Grippers bolt to this part at the end of a 5 kg robot arm, and it houses the board that powers them.

Datum: the tool face and its axis; 0° is the pin hole.
- Tool face to ISO 9409-1-50-4-M6: four M6 threads on Ø50 from 45°, a 6 H7 pin hole on the same circle, a 31.5 H7 recess, a 63 h8 rim.
- Rear: a ring, Ø74, seats 32 mm behind the face, with a Ø52.96 register 1.5 mm long. Its twelve M2.5 screws on Ø61, from 15° in steps of 30°, reach in 6 mm.
- Board: Ø51 × 1.6, four 2.2 mm holes on Ø44 at 60°, 120°, 240° and 300°. Solder joints underneath, up to 2 mm high, in the middle; tracks elsewhere must not touch metal.
- Gripper socket: M8 × 1, 7 mm of thread, Ø9.5 flange, radial at 0°, 23 mm behind the face.
- Twist up to 40 N·m.
- 1,500 a year.

Tool face and register must share an axis, so this is a lathe part in 6061-T6, anodised, with some milling and drilling after.

From behind, a Ø53 bore takes the ring's register and the board, which rests on a ledge 15 mm behind the tool face. That depth lets the M6 threads run 9.6 mm deep under the ledge without breaking through. For 40 N·m each M6 screw needs 40 / (4 × 0.025 × 0.15) = 2.7 kN of clamp.

A Ø38 well, 3 mm deep, clears the solder joints. Between the four M2 board screws the ledge is milled 0.5 mm lower, so the board touches only the lands round its screws and the tracks stay off the metal.

The wall beside the board is 10.5 mm thick. It has room for the M2.5 threads, and for the socket's M8 hole with an 11 mm spot face that gives its flange a flat seat.

CAD program (build123d, mm):

```python
"""Tool body. The tool face lies at z = -94 and looks toward -Z, so behind it is +Z; 0° is +X."""

import math
from types import SimpleNamespace
from build123d import *

WRIST_OFFSET = 102.5  # forearm to axis 5, and axis 4 to axis 6
TOOL_OFFSET = 94
LEAD_IN = 0.5
EDGE = 0.3
PITCH = {2: 0.4, 2.5: 0.45, 3: 0.5, 4: 0.7, 5: 0.8, 6: 1, 8: 1.25, 20: 1.5}
CIRCLIP = {22: (1.2, 21, 4.2, 2.8, 1.5), 32: (1.5, 30.3, 5.2, 3.6, 2.6)}  # DIN 471: thickness, groove, height of the lugs, width opposite the gap, shaft beyond the groove


def around(count, first=0):
    return [first + k * 360 / count for k in range(count)]


def screws(d, length, circle, angles):
    """A ring of screws: thread, length, bolt circle and angles."""
    return SimpleNamespace(d=d, length=length, circle=circle, angles=angles)


RIM_SLANT = 10
BOARD = 1.6
STANDOFF = 15
READER_STANDOFF = 6
READER_GAP = 1.3  # encoder tracks to their board: a read head of 0.9, and 0.4 of air set by feeler
POLE_PAIR, TRACK_SPACING, TRACK_WIDTH = 2.56, 3.6, 3  # iC-MU: period of the master track, its distance from the nonius track
RING_LIP = 0.8
MOTOR_RING_TRAVEL = 0.5
LINING = 0.5
MAGNET_OVERHANG = 2


class Module:
    """The sizes of one joint module, and the stations along its axis that follow from them."""

    def __init__(self, **sizes):
        vars(self).update(sizes)
        self.port_face = self.port_rim - self.recess
        self.face_z = self.port_face - self.offset
        self.flange_z = self.face_z + self.flange_t
        self.locator_z = (self.recess - LEAD_IN) / 2
        self.bearing_z = self.flange_z + self.wrench_gap
        self.carrier_z = self.bearing_z + self.bearing_w
        self.seat_z = self.carrier_z + self.carrier_flange
        self.boss_z = self.carrier_z - self.boss_pocket
        self.floor_z = self.boss_z + self.gear_length
        self.spline_z = self.floor_z - self.spline_w
        self.shaft_z = self.floor_z - 1.5
        self.back_z = self.floor_z + self.floor_t
        self.web_z = self.back_z + 1
        self.seal_z = self.floor_z + 0.5
        self.front_z = self.seal_z + self.front[2] + 1
        self.rotor_z = self.front_z + self.front[2] + 2
        self.stack_z = self.rotor_z + MAGNET_OVERHANG
        self.stop_z = self.stack_z + self.stack
        self.spring_z = self.stop_z + MAGNET_OVERHANG
        self.clutch_z = self.spring_z + self.clutch_spring[1]
        self.star_z = self.clutch_z + self.pressure_t + LINING
        self.star_top = self.star_z + self.star_t
        self.clip_z = self.star_top + LINING + self.pressure_t
        self.clip_top = self.clip_z + CIRCLIP[self.hub_d][0]
        self.rear_z = self.clip_top + CIRCLIP[self.hub_d][4]
        self.deck_z = self.rear_z + 2
        self.washer_z = self.rear_z + self.rear[2]
        self.plate_z = self.deck_z + self.plate_t
        self.reader_z = self.plate_z + READER_STANDOFF
        self.track_z = self.reader_z - READER_GAP
        self.tail_z = self.track_z - RING_LIP - MOTOR_RING_TRAVEL
        self.guide_z = self.tail_z - self.tail[2]
        self.output_track_z = self.reader_z + BOARD + READER_GAP
        self.head_r = round(self.pole_pairs * POLE_PAIR / (2 * math.pi) - TRACK_SPACING / 2, 2)
        self.track_d = round(2 * self.head_r + TRACK_SPACING + TRACK_WIDTH)
        self.board_z = self.plate_z + STANDOFF
        self.post_top = self.board_z + BOARD + self.post
        self.ring_d = self.bearing_d + 2 * self.ring_wall
        self.rim = Plane((0, 0, self.rim_z)).rotated((0, -RIM_SLANT, 0))


SMALL = Module(
    name="Small", joints=(4, 5, 6), offset=WRIST_OFFSET, rated=10, peak=36, speed=180,
    barrel_d=75, nose_d=73.4, nose_z=-42, scallop_z=-25, scallop_r=64, lip_d=78, rim_z=32.5,
    port_d=73, port_rim=51.5, blend=3,
    cap_d=77, bead_d=81, cap_top=63.5, cap_edge=7, facet_at=21, facets=(90, 270),
    cap_screws=screws(3, 6, 59, around(3, 60)), cap_recess=7.5,
    flange_d=71, band_d=73.8, band_z=-50.6,
    recess=5, spigot_d=68, flange_t=7, wrench_gap=4.5, keyhole=7, twist=11, ring_wall=1.5, ring_play=0.3,
    coupling=screws(3, 12, 58, [a for a in around(12) if a % 180]), flange_screws=screws(3, 12, 40, (45, 75, 165, 195, 285, 315)), race_thread=3.6,
    wall=3, cap_wall=2.8, cap_roof=2, sleeve_wall=2.5, window_d=15, window_z=5, port_ring=30,
    bearing_d=68, seat_d=68.02, bearing_w=10, rollers=50, roller=3, pilot_d=28, race_pilot=54, bearing_screws=screws(3, 16, 61, around(8, 22.5)),
    gear_size=14, gear_d=35.6, gear_length=24.5, spline_d=50, spline_w=6, spline_screws=screws(3, 12, 44, around(6)),
    boss_d=26, boss_t=3, boss_pocket=4, clamp_t=1, boss_screws=screws(3, 8, 20, around(10)),
    cam_screws=screws(2.5, 8, 19.5, around(4, 45)), carrier_flange=3, carrier_d=53.2, floor_t=6,
    seal=(24, 32, 4), front=(25, 32, 4), front_name="6705", rear=(20, 27, 4), rear_name="6704", tail=(12, 18, 4), tail_name="6701",
    stator_d=50, stack=14, overhang=4, stator_rim=1.6, gap_d=35, rotor_bore=26, register_d=48, watts=160, amps=3.3,
    hub_d=22, hub_flats=20.4, brake_d=27, pressure_t=0.8, star_t=1.5, tooth=(3.5, 2, 3), clutch_spring=(6.7, 2.7, 32), spring_wire=0.3,
    pin_d=3, pin_r=20.2, knob_d=4.5, solenoid_d=10, solenoid_thread=6, pin_spring=(0.25, 0.35),
    plate_d=67.4, plate_t=5, plate_screws=screws(3, 10, 61, around(4, 45)), notch=12, notch_r=28, bus_angle=22, leads_angle=158,
    tube_d=12, tube_bore=10, tube_flange=24, tube_screws=screws(2, 6, 18, around(4, 45)), bundle=3,
    pole_pairs=32, ring_screw=(2, 4), ring_screw_angle=200, reader_d=50, reader_screws=screws(2.5, 5, 40, (45, 135)), board_d=67, post=6,
    sockets=dict(TB1=(-1.5, -25.5, 90), J1=(6.8, -23, 90), TB2=(2, 18.5, 0), J2=(7, 10.5, 0), J3=(-27.4, 10.25, 90), J4=(-24, -14.5, 270), J5=(-11, 22, 90)),
)
TOOL_D, TOOL_SEAM, TOOL_SHOULDER = 74, -62, -87
TOOL_RIM, TOOL_RECESS, TOOL_RECESS_DEPTH = 63, 31.5, 6  # ISO 9409-1-50-4-M6: h8 rim, H7 recess
TOOL_THREADS = screws(6, 8, 50, around(4, 45))  # ISO 9409-1-50-4-M6
TOOL_PIN = screws(6, 7, 50, (0,))  # ISO 9409-1-50-4-M6: H7 pin hole
TOOL_ROOM = 53
TOOL_LEDGE = -79
TOOL_WELL = 38
TOOL_FLOOR = -82
TOOL_SCREWS = screws(2.5, 12, 61, around(12, 15))
TOOL_BOARD_SCREWS = screws(2, 5, 44, (60, 120, 240, 300))  # between the threads of the tool face
RELIEF_W, RELIEF_DEPTH, RELIEF_START = 8, 0.5, 17  # arcs sunk into the ledge, their ends centred so many degrees from the board's screws
IO_Z, IO_SEAT, IO_SPOT, IO_THREAD = -71, 36, 11, 8
UP, DOWN = (Align.CENTER, Align.CENTER, Align.MIN), (Align.CENTER, Align.CENTER, Align.MAX)


class Radius(float):
    """Marks a corner of a profile as rounded; a plain number chamfers it."""


def contour(corners):
    """A turned profile's points (r, z, centre of the arc that leads there) from its corners (diameter, z, chamfer or Radius)."""
    spots, points = [Vector(c[0] / 2, c[1]) for c in corners], []
    for k, (corner, at) in enumerate(zip(corners, spots)):
        if len(corner) == 2:
            points.append((at.X, at.Y, None))
            continue
        back, on = (spots[k - 1] - at).normalized(), (spots[(k + 1) % len(spots)] - at).normalized()
        half, cut, centre = math.acos(back.dot(on)) / 2, corner[2], None
        if isinstance(cut, Radius):
            centre = tuple(at + (back + on).normalized() * (cut / math.sin(half)))[:2]
            cut /= math.tan(half)
        points += [(*tuple(at + back * cut)[:2], None), (*tuple(at + on * cut)[:2], centre)]
    return points


def profile(corners):
    """The half section of a turned piece, to be revolved about Z."""
    points = contour(corners)
    with BuildSketch(Plane.XZ) as half:
        with BuildLine():
            for (r0, z0, _), (r1, z1, centre) in zip(points[-1:] + points, points):
                if centre:
                    middle = (Vector(r0 + r1, z0 + z1) / 2 - centre).normalized() * math.dist((r1, z1), centre) + centre
                    ThreePointArc((r0, z0), middle, (r1, z1))
                else:
                    Line((r0, z0), (r1, z1))
        make_face()
    return half.sketch


def places(ring, z, facing=1):
    """The places of a ring of screws or holes on a face at z that looks up (1) or down (-1)."""
    return [Rot(0, 0, a) * Pos(ring.circle / 2, 0, z) * Rot(0 if facing > 0 else 180, 0, 0) for a in ring.angles]


def tapping(d, engaged):
    """Depth of thread and of tap drill for a screw that enters so far."""
    return engaged + 1.6 * PITCH[d], engaged + 3.2 * PITCH[d]


def drill(spots, d, depth):
    with Locations(*spots):
        Cylinder(d / 2, depth, align=DOWN, mode=Mode.SUBTRACT)


def tap(spots, d, engaged):
    thread, hole = tapping(d, engaged)
    drill(spots, d, thread)
    drill(spots, d - PITCH[d], hole)


IO_PLACE = Location((IO_SEAT, 0, IO_Z), (0, 90, 0))


def tool_body_profile():
    face, floor = -TOOL_OFFSET, TOOL_RECESS_DEPTH - TOOL_OFFSET
    return [(0, floor), (TOOL_RECESS, floor), (TOOL_RECESS, face, LEAD_IN), (TOOL_RIM - 0.02, face, LEAD_IN), (TOOL_RIM - 0.02, TOOL_SHOULDER), (TOOL_D, TOOL_SHOULDER, 2), (TOOL_D, TOOL_SEAM, EDGE),
            (TOOL_ROOM, TOOL_SEAM, LEAD_IN), (TOOL_ROOM, TOOL_LEDGE), (TOOL_WELL, TOOL_LEDGE), (TOOL_WELL, TOOL_FLOOR), (0, TOOL_FLOOR)]


TOOL_SCREW_DEPTH = TOOL_SCREWS.length - (SMALL.face_z - TOOL_SEAM)


def ledge_reliefs():
    """From and to which angle the ledge is sunk: the board lies on the lands round its screws, with its tracks clear of the metal."""
    angles = TOOL_BOARD_SCREWS.angles
    return [(a + RELIEF_START, b - RELIEF_START) for a, b in zip(angles, (*angles[1:], angles[0] + 360))]


with BuildPart() as body:
    revolve(profile(tool_body_profile()), Axis.Z)
    with BuildSketch(Plane.XY.offset(TOOL_LEDGE)):
        for start, end in ledge_reliefs():
            with BuildLine(mode=Mode.PRIVATE) as arc:
                CenterArc((0, 0), TOOL_BOARD_SCREWS.circle / 2, start, end - start)
            SlotArc(arc.edge(), RELIEF_W)
    extrude(amount=-RELIEF_DEPTH, mode=Mode.SUBTRACT)
    tap(places(TOOL_THREADS, -TOOL_OFFSET, -1), TOOL_THREADS.d, TOOL_THREADS.length)
    drill(places(TOOL_PIN, -TOOL_OFFSET, -1), TOOL_PIN.d, TOOL_PIN.length)
    tap(places(TOOL_SCREWS, TOOL_SEAM), TOOL_SCREWS.d, TOOL_SCREW_DEPTH)
    tap(places(TOOL_BOARD_SCREWS, TOOL_LEDGE), TOOL_BOARD_SCREWS.d, TOOL_BOARD_SCREWS.length - BOARD)
    with Locations(IO_PLACE):
        Cylinder(IO_SPOT / 2, 2, align=UP, mode=Mode.SUBTRACT)
    drill([IO_PLACE], IO_THREAD, 12)

result = body.part
```
